The spring mechanism of a circuit breaker is carried by the front wall of its tank, at four points under a sealed cover. This part is one of those supports.

Datum: the outer face of the wall, 3 mm mild steel sheet.

- The mechanism's back plate, 5 mm thick, must stand with its rear face 41 mm from the wall, because a coupler and its cranks swing in between.
- The plate has 9 mm holes for M8 screws, which reach 15 mm past its rear face.
- The cover's inner wall passes 15 mm from the axis of each support.
- With the breaker closed, the coupler pushes the plate down with about 1.4 kN (an estimated 60 N m on a lever of 41.5 mm). Allow for half of it on one support.
- Surroundings: dry SF6, with a vacuum during filling.
- Yearly need: 12,000.

A 3 mm wall is too thin for an M8 thread, and the plate has to stand off anyway. One solid post does both jobs. I turn it from 20 mm bright bar in S235, which welds readily to the wall, and coat it together with the tank, with the thread masked.

The length is the 41 mm that the coupler needs. At 20 mm diameter the post stays 5 mm clear of the cover.

Half the coupler's push, 720 N, acts in the middle of the plate, 43.5 mm from the wall. That is 31 N m at the root, on a section modulus of 785 mm³: 40 MPa. The root is solid, since the core hole ends about 17 mm above it.

The thread is 20 mm deep for 15 mm of screw, so the screw can't bottom before it clamps. The free end has a 0.5 mm chamfer; the welded end is left square.

The model, in FreeCAD:

```python
"""Mechanism boss."""

import math
import FreeCAD as App
import Part
from FreeCAD import Vector

TANK_Y = 217
REAR_Y = -258
d, length, thread, depth = 20, -REAR_Y - TANK_Y, 8, 20
pitch = 1.25
lead = 0.5
DRILL_POINT, TAP_RUN_OUT = math.tan(math.radians(20)) / 2, 2  # a drill's point in diameters, the core hole under a thread in pitches

boss = Part.makeCylinder(d / 2, length)
rim = [e for e in boss.Edges if isinstance(e.Curve, Part.Circle) and abs(e.CenterOfMass.z - length) < 1e-6]
boss = boss.makeChamfer(lead, rim)

# A thread with its core hole, which ends in the drill's point.
core = round(thread - pitch + 0.01, 1) / 2
floor = depth + TAP_RUN_OUT * pitch
point = 2 * core * DRILL_POINT
boss = boss.cut(Part.makeCylinder(thread / 2, depth, Vector(0, 0, length - depth)))
boss = boss.cut(Part.makeCylinder(core, floor, Vector(0, 0, length - floor)))
boss = boss.cut(Part.makeCone(0, core, point, Vector(0, 0, length - floor - point)))

result = boss.removeSplitter()
Part.show(result)
```
